At one front corner of a rover's body, four M8 x 35 cap screws pass through two 8 mm plates into the edge of a third, whose threads are 18 mm deep; the same screws serve the opposite corner, where another layer lies under their heads. This part goes under the heads here, so that they clamp properly with at least 12 mm of thread. From the bottom edge of the front plate the screws are 20, 63, 108 and 140 mm up, on a line 23 mm from its side edge, and the plate is 152 mm high; the part may lie flush with these edges but not pass them. Two are needed a year, for dusty outdoor use.

Without anything under the heads, 35 - 16 = 19 mm of screw would enter an 18 mm thread, and the screws could run out of thread before they clamp. The part must therefore be between 1 and 7 mm thick. At 6 mm the screws reach 13 mm deep.

One strip does the work of four loose spacers and can't be lost screw by screw. It is laser-cut from 6061-T6, 46 mm wide and 152 mm high, flush with the plate's edges, with 4 mm corners. The four 9 mm holes lie on its centre line, so it fits either way round, though not upside down.

Two openings of 28 x 14 mm lie between the lower three holes, clear of the screw heads.

The part in FreeCAD (millimetres):

```python
"""Corner strip. The front plate's bottom edge is at z = 558 and its front face at y = 0; the screws' line is at x = 0."""

import FreeCAD as App
import Part
from FreeCAD import Vector

PY = Vector(0, 1, 0)
CLEAR = {2.5: 2.9, 3: 3.4, 4: 4.5, 5: 5.5, 6: 6.6, 8: 9, 10: 11}  # ISO 273 medium
BODY_W = 550
FLOOR_Z = 558
DECK_Z = 710
SIDE_X = 252
STRIP_T = 6
NOSE_SCREWS_Z = (578, 621, 666, 698)


def pm(half, middle=0):
    return (middle - half, middle + half)


def block(x, y, z, r):
    """A box between the spans x, y and z, its edges along y rounded by r."""
    box = Part.makeBox(x[1] - x[0], y[1] - y[0], z[1] - z[0], Vector(x[0], y[0], z[0]))
    return box.makeFillet(r, [e for e in box.Edges if e.BoundBox.YLength > 1])


part = block(pm(BODY_W / 2 - SIDE_X), (-STRIP_T, 0), (FLOOR_Z, DECK_Z), 4)
cuts = [Part.makeCylinder(CLEAR[8] / 2, STRIP_T, Vector(0, -STRIP_T, z), PY) for z in NOSE_SCREWS_Z]
for z in (600, 643):
    cuts.append(block(pm(14), (-STRIP_T, 0), pm(7, z), 4))

result = part.cut(cuts)
Part.show(result)
```
